The job is to carry a robot's wheel on two ball bearings, so that the gearmotor's 4 mm shaft only has to turn it.

Measure x outward from the mounting face, a 3 mm steel cheek with a 9.2 mm hole. The gearbox's 7 mm pilot reaches through that hole to x −0.5, and two M3 screws, 17 apart, run through the cheek into the gearbox. The bearings are 17 × 26 × 5, side by side, from x 17 to 27; the tread's middle is at x 23.8. The hub inside begins at x 2.5 with a 10 mm nose, is 14 mm across from x 4.2 and has two M3 set screws at x 6.6, a quarter turn apart, which must be reached once it is fitted. The hub's flange turns from x 28 on.

The body shell's opening is 34 mm across. The wheel load is 60 N at worst. Hub and shaft are locked together, so bearings and gearbox must share one axis. Indoors; 80 a year, two per robot.

Because the hub is locked to the shaft, an offset between bearings and gearbox would load both at every turn. So the bearing seat, 26.02 mm, and the 7.03 mm bore that fits the gearbox's pilot are turned in one chucking.

The part is a cup of 6061 aluminium, 31 mm outside, which leaves 2.5 mm of wall round the bearings and 1.5 mm to the shell's opening. A 9 mm spigot carries the pilot bore through the cheek.

The floor is 2 mm thick and takes the two screws' heads. They must be button heads, 1.65 mm high, which stay 0.55 mm off the hub's 14 mm part; cap heads, 3 mm high, would foul it. The wheel's moment is 60 N × 23.8 mm = 1.4 N m; over the 15 mm radius of the cup's chamfered foot that pulls each screw with about 48 N.

Behind the seat the bore narrows to 23.5 mm, which gives the bearings a shoulder. That stops them inward only, and the seat is a sliding fit, so their outer rings are set in retaining compound of medium strength; without it an outward pull on the wheel would go to the gearmotor's shaft. Two 4 mm holes let a key through to the set screws. Black anodising finishes it.

The model, in build123d:

```python
"""Wheel carrier. A cup on the motor's bracket, centred on the gearbox's pilot: its two bearings carry the wheel, and the motor's shaft only turns it.

z runs outward along the axle from the robot's middle; the mounting face, x 0 in the brief, lies at z = 74.
"""

from build123d import *

LEAD_IN = 0.4
M3_CLEAR = 3.4
WHEEL_BEARING = (17, 26, 5, 19.9)
MOTOR_X = 71
MOTOR_SCREWS = 17
MOTOR_HOLES = [(-MOTOR_SCREWS / 2, 0), (MOTOR_SCREWS / 2, 0)]
BRACKET = 3
CARRIER_X, CARRIER_END, CARRIER_FLOOR = MOTOR_X + BRACKET, 101, 2
CARRIER_D, CARRIER_ROOM, CARRIER_SEAT, CARRIER_SPIGOT, CARRIER_PILOT, KEY_HOLE = 31, 23.5, WHEEL_BEARING[1] + 0.02, (9, 2.5), 7.03, 4  # the seat is H7
WHEEL_BEARING_X = CARRIER_END - 2 * WHEEL_BEARING[2]  # the pair lies under the middle of the tread
HUB_EDGE = 0.5
SET_SCREW_X = 80.6
ADD = Mode.ADD
CUT = Mode.SUBTRACT
UP = (0, 0, 1)
BACK = (0, 1, 0)
HERE = Location()


def facing(at, out, up=None):
    """A place at a point with its z along out, and its y toward up."""
    up = Vector(up or (BACK if abs(Vector(out).Z) > 0.99 else UP))
    return Plane(at, x_dir=up.cross(Vector(out)), z_dir=out).location


def several(places):
    return places if isinstance(places, list) else [places]


def rod(places, d, z0, z1, mode=ADD):
    """A boss or a hole along z of each place."""
    add([Solid.make_cylinder(d / 2, z1 - z0, Plane.XY.offset(z0)).moved(p) for p in several(places)], mode=mode)


def turned(places, outline, mode=ADD):
    """The outline of (r, z) revolved about z of each place."""
    shape = Solid.revolve(Face(Wire.make_polygon([(r, 0, z) for r, z in outline])), 360, Axis.Z)
    add([shape.moved(p) for p in several(places)], mode=mode)


def seat(places, d, depth):
    """A bore with a lead-in, sunk from z = 0."""
    turned(places, [(0, -depth), (d / 2, -depth), (d / 2, -LEAD_IN), (d / 2 + LEAD_IN, 0), (0, 0)], CUT)


def spots(points, z=0):
    return [Pos(x, y, z) for x, y in points]


SET_SCREW_ANGLES = (0, 90)
KEY_HOLES = [Rot(0, 0, a) * facing((0, CARRIER_D / 2, SET_SCREW_X), BACK) for a in SET_SCREW_ANGLES]

r, room, bore, pilot, c = CARRIER_D / 2, CARRIER_ROOM / 2, CARRIER_SEAT / 2, CARRIER_PILOT / 2, HUB_EDGE
spigot, tip, floor = CARRIER_SPIGOT[0] / 2, CARRIER_X - CARRIER_SPIGOT[1], CARRIER_X + CARRIER_FLOOR
with BuildPart() as carrier:
    turned(HERE, [(pilot, tip), (spigot - c / 2, tip), (spigot, tip + c / 2), (spigot, CARRIER_X), (r - c, CARRIER_X), (r, CARRIER_X + c), (r, CARRIER_END - c), (r - c, CARRIER_END),
        (bore + c, CARRIER_END), (bore, CARRIER_END - c), (bore, WHEEL_BEARING_X), (room, WHEEL_BEARING_X), (room, floor), (pilot, floor)])
    seat(Pos(0, 0, tip) * Rot(180, 0, 0), CARRIER_PILOT, 1)
    rod(spots(MOTOR_HOLES), M3_CLEAR, CARRIER_X, floor, CUT)
    rod(KEY_HOLES, KEY_HOLE, -r / 2, 0, CUT)  # the hub's set screws are reached through these

result = carrier.part
```
